- Top of an outrunner motor's rotor. It joins shaft, steel ring and magnets, and the propeller sits on it.
- Datum: underside of the motor's foot, z up, on the axis.
- Shaft: seat Ø5.53, with a shoulder at z 15.45.
- Propeller: hub Ø14, sits at z 20.5.
- Steel ring: Ø34.2 outside, bore 31.3, top face at z 15.2; pressed on.
- 14 arc magnets, each 21° wide, radii 14.25 to 15.62, top at z 13.2; they need exact spacing.
- Stator Ø28 with a 0.25 mm air gap to the magnets. Its coils reach z 14.9 inside radius 12.6 and need cooling air.
- 0.3 N m peak, 21,500 rpm, air up to 45 °C.
- 40,000 a year.

With an air gap of 0.25 mm, ring and shaft must share one axis. Spigot, recess and shaft bore are therefore turned in a single chucking, in 7075-T6, which is light and not magnetic.

The spigot is 31.33 mm for a 0.03 mm press into the ring. Its lower end is a crown with fourteen milled pockets, 5.75 mm wide and 1.5 mm deep. A magnet is 5.69 mm across its outer corners, so each pocket spaces its magnet without a jig.

Six vents between radii 7 and 14.4 mm open the top for air. They leave spokes 1.8 mm wide. At the hub each spoke carries 0.3 / 0.007 / 6 = 7 N, which is little. The spokes' underside at z 15.45 clears the coils by 0.55 mm.

The top slopes from the rim at z 17.3 up to a Ø12 seat at z 20.5, which keeps the propeller's blades clear of the rim. The fits are masked when the cap is anodised.

CAD program (CadQuery, mm):

```python
"""Bell cap."""

import math
import cadquery as cq

TUBE_TOP = 13.7
STATOR_H = 7
Z_STATOR = 6.2
POLES = 14
BELL_D = 34.2
RING_BORE = 31.3
Z_RIM = 15.2
RIM_TOP = 17.3
Z_MAGNET_SEAT, SPIGOT_PRESS, CAP_RECESS_D = Z_STATOR + STATOR_H, 0.03, 29.4  # the ring is pressed onto the cap's spigot, and the magnets are bonded to both
POCKET_W, POCKET_DEPTH = 5.75, 1.5  # the spigot ends in a crown of teeth, with a magnet seated in each gap
O_RING_ROOM = 0.75
COLLAR_T = 1
Z_COLLAR = TUBE_TOP + O_RING_ROOM
Z_CAP = Z_COLLAR + COLLAR_T
PROP_SEAT_D, Z_PROP, SPOKE_TOP = 12, 20.5, 18.8
SPOKES, SPOKE_W, VENT_R, VENT_CORNER = 6, 1.8, (7, 14.4), 1.2
CAP_BORE = 5.5
EDGE = 0.3  # lead-in chamfer


def turned_part(profile):
    """A solid of revolution about z through (radius, z) points."""
    return cq.Workplane("XZ").polyline(profile).close().revolve(360, (0, 0, 0), (0, 1, 0))


SPIGOT_R, Z_CROWN = (RING_BORE + SPIGOT_PRESS) / 2, Z_MAGNET_SEAT - POCKET_DEPTH
CAP_UNDERSIDE = [(CAP_RECESS_D / 2, Z_CROWN), (SPIGOT_R - EDGE, Z_CROWN), (SPIGOT_R, Z_CROWN + EDGE), (SPIGOT_R, Z_RIM), (BELL_D / 2, Z_RIM)]
CAP_TOP = [(BELL_D / 2, RIM_TOP - 0.7), (BELL_D / 2 - 0.7, RIM_TOP), (VENT_R[1], RIM_TOP), (PROP_SEAT_D / 2 + 0.8, SPOKE_TOP), (PROP_SEAT_D / 2, Z_PROP)]


def bell_vent():
    """One opening between two spokes, about +x."""
    inner, outer = VENT_R
    # half the opening's angle at each radius, beside spokes of constant width
    a_in, a_out = (math.pi / SPOKES - math.asin(SPOKE_W / 2 / r) for r in VENT_R)
    x_in, y_in = inner * math.cos(a_in), inner * math.sin(a_in)
    x_out, y_out = outer * math.cos(a_out), outer * math.sin(a_out)
    return (
        cq.Workplane("XY", origin=(0, 0, Z_CAP))
        .moveTo(x_in, -y_in)
        .lineTo(x_out, -y_out)
        .threePointArc((outer, 0), (x_out, y_out))
        .lineTo(x_in, y_in)
        .threePointArc((inner, 0), (x_in, -y_in))
        .close()
        .extrude(Z_PROP - Z_CAP)
        .edges("|Z")
        .fillet(VENT_CORNER)
    )


cap = turned_part([(CAP_BORE / 2, Z_CAP + EDGE), (CAP_BORE / 2 + EDGE, Z_CAP), (CAP_RECESS_D / 2, Z_CAP), *CAP_UNDERSIDE, *CAP_TOP, (CAP_BORE / 2, Z_PROP)])

vent = bell_vent()
for i in range(SPOKES):
    cap = cap.cut(vent.rotate((0, 0, 0), (0, 0, 1), i * 360 / SPOKES))

pockets = (
    cq.Workplane("XY", origin=(0, 0, Z_CROWN))
    .polarArray(SPIGOT_R, 0, 360, POLES)
    .rect(3, POCKET_W)
    .extrude(POCKET_DEPTH)
)
cap = cap.cut(pockets)

result = cap
```
